This cantilever, 300 a year, carries two arm carriages of a take-out robot out over the mould. With x along the beam and z up from the deck it stands on, the deck ends at x -82, and two lugs hold the beam at y 74.5 and 134.5 from x -34 to 76; size 15 rails run from x -755 to -75, one on top seated at z 98.5, y 100, one in front seated at y 76, z 15.5; two 15 mm belts at z 48 and 76 run along y 66, turn on a 15 mm pin at x -806, y 90.8 and return at y 115, and cables for both carriages leave at the back near x -430. An end stop stands beyond each end of the top rail on two M5 screws; M4 screws hold two switch dogs on top at x -600 and -150, y 124.5, a chain tray underneath from x -720 to -120, and a cap over the tip. Both arms, starting upward, bend it with 550 N m downward at the deck's edge, and a quick stop bends it with 250 N m sideways at the lugs.

The belts have to return somewhere, and a hollow beam hides them and the cables. S235 tube, 60 x 100 with a 6 mm wall, has room for both and resists the twist of arms that hang in front of it.

Bending is slight: 550,000 / 41,000 = 13 MPa downward and 250,000 / 31,700 = 8 MPa sideways.

Tube faces are not flat enough for rails, so once the lugs are on, a seat 1.5 mm deep and 15.2 wide is milled for each. It is 0.2 mm wider than the rail, which can bow by as much, so the rail is pushed against one side of its seat while its screws are tightened; that side sets it straight. It leaves 4.5 mm of wall, six turns of an M4 thread.

At the tip the front wall is open for 63 mm, so that the belts can turn in. The pin's holes are 15.03 mm in the top wall and 10.03 in the bottom one: a stepped pin drops in from above and cannot fall through. The cable outlet, 84 x 28 with 8 mm corners, is in the back wall, away from both rails.

The part in CadQuery (millimetres):

```python
"""Crosswise beam."""

import cadquery as cq


class Sizes:
    """Sizes by name."""

    def __init__(self, **sizes):
        for name, size in sizes.items():
            setattr(self, name, size)


SLIP = 0.03


def grid(us, vs):
    return [(u, v) for u in us for v in vs]


def row(first, pitch, count):
    return [first + pitch * k for k in range(count)]


RAIL_PITCH = 60
GUIDE15 = Sizes(rail_w=15, d=4)
BELT_BACK = 1.5
PULLEY30 = Sizes(d=46.61)
BEARING = Sizes(bore=15)  # 6902
END_STOP = Sizes(holes=(14, 25), d=5)
CAP = Sizes(screw=10, d=4)
CROSS = Sizes(x=(-830, 76), y=(74.5, 134.5), h=100, wall=6, r=8, seat=1.5, seat_over=6, window=(-767, 37, 89), outlet=(-430, 24, 84, 28), outlet_r=8)
TOP_RAIL_Y, TOP_RAIL_Z = 100, CROSS.h - CROSS.seat
FRONT_RAIL_Z = 15.5
CROSS_RAIL = Sizes(start=-755, length=680, first=10, count=12)
CROSS_BELT = Sizes(y=66)
PULLEY_Y = CROSS_BELT.y + BELT_BACK + PULLEY30.d / 2
TIP_X = -806
TIP_JOURNAL = Sizes(hole=10 + SLIP)
CROSS_TRAY = Sizes(x=(-720, -120), d=4)
CROSS_DOG = Sizes(y=124.5, x=(-600, -150), d=4)
CROSS_RAIL_X = row(CROSS_RAIL.start + CROSS_RAIL.first, RAIL_PITCH, CROSS_RAIL.count)
TOP_RAIL_SCREWS = grid(CROSS_RAIL_X, [TOP_RAIL_Y])
FRONT_RAIL_SCREWS = grid(CROSS_RAIL_X, [FRONT_RAIL_Z])
TIP_CAP_SCREWS = grid([CROSS.x[0] + CAP.screw], (96, 118))
CROSS_TRAY_SCREWS = grid(row(CROSS_TRAY.x[0] + 30, 180, 4), [120])
CROSS_DOG_SCREWS = grid(CROSS_DOG.x, [CROSS_DOG.y])
END_STOP_SCREWS = [(CROSS_RAIL.start - u, TOP_RAIL_Y) for u in END_STOP.holes] + [
    (CROSS_RAIL.start + CROSS_RAIL.length + u, TOP_RAIL_Y) for u in END_STOP.holes
]

(front, back), wall = CROSS.y, CROSS.wall
length, depth = CROSS.x[1] - CROSS.x[0], back - front
seat = GUIDE15.rail_w / 2 + 0.1
seats = (CROSS_RAIL.start - CROSS.seat_over, CROSS_RAIL.start + CROSS_RAIL.length + CROSS.seat_over)
x, z, w, h = CROSS.outlet


def drill(side, spots, d):
    """Cylinders that pass through the top, bottom or front wall."""
    plane, origin = {
        "top": ("XY", (0, 0, CROSS.h - wall - 0.5)),
        "bottom": ("XY", (0, 0, -0.5)),
        "front": ("XZ", (0, front + wall + 0.5, 0)),
    }[side]
    return cq.Workplane(plane, origin=origin).pushPoints(spots).circle(d / 2).extrude(wall + 1)


# The tube
bore = (
    cq.Workplane(origin=(CROSS.x[0], front + wall, wall))
    .box(length, depth - 2 * wall, CROSS.h - 2 * wall, centered=False)
    .edges("|X")
    .fillet(CROSS.r - wall)
)
beam = (
    cq.Workplane(origin=(CROSS.x[0], front, 0))
    .box(length, depth, CROSS.h, centered=False)
    .edges("|X")
    .fillet(CROSS.r)
    .cut(bore)
)

# The seats of the rails
top_seat = (
    cq.Workplane(origin=(seats[0], TOP_RAIL_Y - seat, TOP_RAIL_Z))
    .box(seats[1] - seats[0], 2 * seat, CROSS.seat, centered=False)
    .edges("|Z")
    .fillet(5.5)
)
front_seat = (
    cq.Workplane(origin=(seats[0], front, FRONT_RAIL_Z - seat))
    .box(seats[1] - seats[0], CROSS.seat, 2 * seat, centered=False)
    .edges("|Y")
    .fillet(5.5)
)
beam = beam.cut(top_seat).cut(front_seat)

# The window at the tip and the outlet in the back
window = (
    cq.Workplane(origin=(CROSS.x[0], front, CROSS.window[1]))
    .box(CROSS.window[0] - CROSS.x[0], wall, CROSS.window[2] - CROSS.window[1], centered=False)
    .edges("|Y")
    .edges(">X")
    .fillet(6)
)
outlet = (
    cq.Workplane(origin=(x, back - wall / 2, z))
    .box(w, wall, h)
    .edges("|Y")
    .fillet(CROSS.outlet_r)
)
beam = beam.cut(window).cut(outlet)

# The axle of the tip pulley
beam = beam.cut(drill("bottom", [(TIP_X, PULLEY_Y)], TIP_JOURNAL.hole))
beam = beam.cut(drill("top", [(TIP_X, PULLEY_Y)], BEARING.bore + SLIP))

# The tapped holes
for side, screws, d in (
    ("top", TOP_RAIL_SCREWS, GUIDE15.d),
    ("front", FRONT_RAIL_SCREWS, GUIDE15.d),
    ("bottom", TIP_CAP_SCREWS, CAP.d),
    ("bottom", CROSS_TRAY_SCREWS, CROSS_TRAY.d),
    ("top", CROSS_DOG_SCREWS, CROSS_DOG.d),
    ("top", END_STOP_SCREWS, END_STOP.d),
):
    beam = beam.cut(drill(side, screws, d))

result = beam
```
